- **Purpose:** this ring sits tight on a shaft and runs inside a circle of rollers. It passes on radial load and one-way thrust.
- **Datum:** its axis and the middle of its width; "plus" is the side of the shaft shoulder.
- **Shaft:** solid, 70 mm m6, fillets up to 2 mm; shoulder 82 mm across at +25.5 mm. The seat is 51 mm wide.
- **Rollers:** 14, each 24 × 36 mm with R1 corners, ends at ±18 mm with 0.06 mm of total end play. The circle under them is 84.14 mm across; 0.06 mm of diametral clearance is wanted before the ring is fitted to its shaft.
- **Room:** the plus end turns inside a 121.6 mm bore.
- **Loads:** 385 kN radial at standstill; 11.5 kN thrust toward minus, against the roller ends.
- **Motion:** 150 rpm; 3 mm of travel toward plus with the rollers still fully carried.
- **Fitting:** slides in minus end first, axis level, past a roller that has sunk up to 2.8 mm.
- **Surroundings:** oil, −20 to 100 °C.
- **Yearly need:** 5,000.

Thrust one way and free travel the other call for a single rib, at the plus end. It is 93.5 mm across and 7.5 mm wide, well inside the 121.6 mm bore, and its flat face meets the roller ends over about 2.6 mm of height.

The raceway is 84.08 mm, which gives the 0.06 mm of clearance and leaves a 7.0 mm wall over the shaft. The steel is 100Cr6 at 60 HRC for the rolling contact. The ring is turned from tube, hardened, ground and honed.

At the minus end a cone, 4.5 mm long at 25°, lifts the sunken roller. With its R0.8 edge and the roller's corner it catches 3.7 mm of sink, against 2.8. A longer cone would eat into the travel, which is now 3.5 mm. The price is a face only 1.4 mm wide at that end.

At the rib's root an undercut goes 0.3 mm into the raceway and leans 3° behind the rib face, so both grinding wheels run out in air. The bore corners are R3, to clear the fillets.

CAD program (FreeCAD, mm):

```python
"""Inner ring."""

from math import radians, sin, tan

import FreeCAD as App
import Part
from FreeCAD import Vector

BORE = 70  # ISO 15 and ISO 492 normal class, for a shaft of 70 m6
WIDTH = 51
CORNER = 3  # ISO 582, 2.1 at least: clears a fillet of 2 on shaft and housing
ROLLER_L = 36
SET_BORE = 84.14  # under the rollers when they lie on the outer raceway
RADIAL_PLAY = 0.06  # ISO 5753 normal group, off the inner raceway
END_PLAY = 0.06  # of the rollers, in total
INNER_RIB = 93.5
RIB_EDGE = 0.8  # at the ring's face
RIB_TIP = 0.6  # chamfer toward the rollers
LEAD_IN, LEAD_IN_ANGLE = 4.5, 25  # cone on the ribless end: it lifts a roller that has sunk between its neighbours, and leaves 3.5 of float
LEAD_IN_EDGE, LEAD_IN_BLEND = 0.8, 2  # at the face and at the raceway
RELIEF, RELIEF_W, RELIEF_R = 0.3, 1.15, 0.5  # grinding undercut in the raceway at the rib; it ends at the roller's corner
BACK_H, BACK_ANGLE = 1.5, 3  # the rib's face is undercut too, from so high above the raceway
INNER_RACE = SET_BORE - RADIAL_PLAY
FACE = WIDTH / 2
RIB_FACE = (ROLLER_L + END_PLAY) / 2
RELIEF_FOOT = RIB_FACE - RELIEF_W + RELIEF  # of the undercut's 45 degree ramp
INNER_ROOT = RIB_FACE + (BACK_H + RELIEF) * tan(radians(BACK_ANGLE))
LEAD_IN_DROP = LEAD_IN * tan(radians(LEAD_IN_ANGLE))


def fillet(before, corner, after, radius):
    """Returns the start, middle and end of the arc that rounds a corner between its two neighbours."""
    u = (before - corner).normalize()
    v = (after - corner).normalize()
    half = u.getAngle(v) / 2
    setback = radius / tan(half)
    middle = corner + (u + v).normalize() * (radius / sin(half) - radius)
    return corner + u * setback, middle, corner + v * setback


bore, race, rib = BORE / 2, INNER_RACE / 2, INNER_RIB / 2
# radius, height and fillet of each corner
section = [
    (bore, -FACE, CORNER),
    (race - LEAD_IN_DROP, -FACE, LEAD_IN_EDGE),
    (race, LEAD_IN - FACE, LEAD_IN_BLEND),
    (race, RIB_FACE - RELIEF_W, 0),
    (race - RELIEF, RELIEF_FOOT, RELIEF_R),
    (race - RELIEF, INNER_ROOT, RELIEF_R),
    (race + BACK_H, RIB_FACE, 0),
    (rib - RIB_TIP, RIB_FACE, 0),
    (rib, RIB_FACE + RIB_TIP, 0),
    (rib, FACE, RIB_EDGE),
    (bore, FACE, CORNER),
]

points = [Vector(x, 0, z) for x, z, _ in section]
corners = []
for i, (_, _, radius) in enumerate(section):
    if radius:
        corners.append(fillet(points[i - 1], points[i], points[(i + 1) % len(points)], radius))
    else:
        corners.append((points[i],))

edges = []
for i, corner in enumerate(corners):
    edges.append(Part.LineSegment(corners[i - 1][-1], corner[0]).toShape())
    if len(corner) == 3:
        edges.append(Part.Arc(*corner).toShape())

profile = Part.Face(Part.Wire(edges))
result = profile.revolve(Vector(0, 0, 0), Vector(0, 0, 1), 360)
Part.show(result)
```
